Three 0.9 mm wires, side by side, leave a small servo through a notch in its aluminium end wall, which is 0.5 mm thick at the middle and hollowed to a 3.5 mm radius inside, and a 10 N pull on them must stop at the wall while dust and carpet fibre stay out. The notch is 3.8 mm wide and 3.2 mm deep, and closes when the next part of the housing comes down on it; the wires' centres lie 0.95 mm above its floor. Inside, the housing's floor lies 0.3 mm below the notch's. A circuit board's end begins 1.9 mm from the wall's outer face, with its top 0.5 mm above the notch's floor, and should be kept from lifting, though its middle must stay free for soldered wires. Up to 1.5 mm may stand out of the wall, and one servo needs one, so 10,000 a year.

Sealing and holding the lead both call for something soft that fills the notch, so this is a moulded NBR grommet.

Its neck is 3.8 mm wide and 3.7 mm high. The closing housing squeezes it to 3.2 mm, or 14%, which seals the notch without a separate gasket. Flanges 5 mm wide on both sides of the wall overlap the notch by 0.6 mm a side, so a pull on the lead bears on the wall. Below the notch the inner one overlaps by only 0.3 mm, because it stands on the housing's floor. The outer one stands 0.8 mm proud.

The wires pass through one flat slot, 2.5 × 0.7 mm. That is 0.2 mm tighter than the row of wires each way, so the rubber grips them while the adhesive sets. A blade drawn out sideways forms the slot in the mould.

Two toes, 1 mm wide, reach 0.7 mm over the board's end. They stand at the outer edges, which leaves 3 mm between them for the soldered wires.

The part in FreeCAD (millimetres):

```python
"""Grommet. As moulded: its flanges straddle the wall, the next part of the housing squeezes its neck into the notch, and the lead is bonded in its tight slot.

The wall's outer face is at x = -4, with the inside toward +X, and the notch's floor is at z = 1.9."""

import FreeCAD as App
import Part
from FreeCAD import Vector

WIDTH = 8
CORNER = 0.5
AXIS_FROM_END = 4
LOW_SEAM = 5.1
WALL = 0.5
NEAR_END = -AXIS_FROM_END
ROOM_R = WIDTH / 2 - WALL
STEP = 1
NOTCH_WIDE, NOTCH_FLOOR = 3.8, 1.9
FILM_THICK = 0.1
BOARD_THICK = 0.8
BOARD_Z = STEP + WALL + FILM_THICK
BOARD_TOP = BOARD_Z + BOARD_THICK
FLANGE_WIDE, FLANGE_TO, FLANGE_LAP, GROMMET_PROUD = 5, -2.2, 0.6, 0.8
TOE_LONG, TOE_WIDE, TOE_HIGH = 0.8, 1, 2
GROMMET_SQUEEZE, LEAD_GRIP = 0.5, 0.2
WIRE_D = 0.9
WIRE_Z = BOARD_TOP + WIRE_D / 2

neck_top = LOW_SEAM + GROMMET_SQUEEZE
neck = Part.makeBox(FLANGE_TO - NEAR_END, NOTCH_WIDE, neck_top - NOTCH_FLOOR,
                    Vector(NEAR_END, -NOTCH_WIDE / 2, NOTCH_FLOOR))

outer_flange = Part.makeBox(GROMMET_PROUD, FLANGE_WIDE, neck_top - NOTCH_FLOOR + 2 * FLANGE_LAP,
                            Vector(NEAR_END - GROMMET_PROUD, -FLANGE_WIDE / 2, NOTCH_FLOOR - FLANGE_LAP))
outer_flange = outer_flange.makeFillet(
    CORNER, [e for e in outer_flange.Edges if e.BoundBox.XLength > GROMMET_PROUD / 2])

# The inner flange follows the round end of the room inside the case
inner_high = neck_top + FLANGE_LAP - BOARD_Z
room_end = Part.makeCylinder(ROOM_R, inner_high, Vector(NEAR_END + WALL + ROOM_R, 0, BOARD_Z))
inner_flange = Part.makeBox(FLANGE_TO - NEAR_END, FLANGE_WIDE, inner_high,
                            Vector(NEAR_END, -FLANGE_WIDE / 2, BOARD_Z)).common(room_end)

# Two toes hold the board's end down beside the lead's pads
toes = [Part.makeBox(TOE_LONG, TOE_WIDE, TOE_HIGH,
                     Vector(FLANGE_TO, side * (FLANGE_WIDE - TOE_WIDE) / 2 - TOE_WIDE / 2, BOARD_TOP))
        for side in (-1, 1)]

slot_r = (WIRE_D - LEAD_GRIP) / 2
slot_end = (3 * WIRE_D - LEAD_GRIP) / 2
slot_y = slot_end - slot_r
low_left = Vector(0, -slot_y, WIRE_Z - slot_r)
low_right = Vector(0, slot_y, WIRE_Z - slot_r)
high_right = Vector(0, slot_y, WIRE_Z + slot_r)
high_left = Vector(0, -slot_y, WIRE_Z + slot_r)
slot_outline = Part.Wire([
    Part.LineSegment(low_left, low_right).toShape(),
    Part.Arc(low_right, Vector(0, slot_end, WIRE_Z), high_right).toShape(),
    Part.LineSegment(high_right, high_left).toShape(),
    Part.Arc(high_left, Vector(0, -slot_end, WIRE_Z), low_left).toShape(),
])
lead_slot = Part.Face(slot_outline).extrude(Vector(-WIDTH, 0, 0))

grommet = neck.multiFuse([outer_flange, inner_flange] + toes).removeSplitter()
grommet = grommet.cut(lead_slot).removeSplitter()

result = grommet
Part.show(result)
```
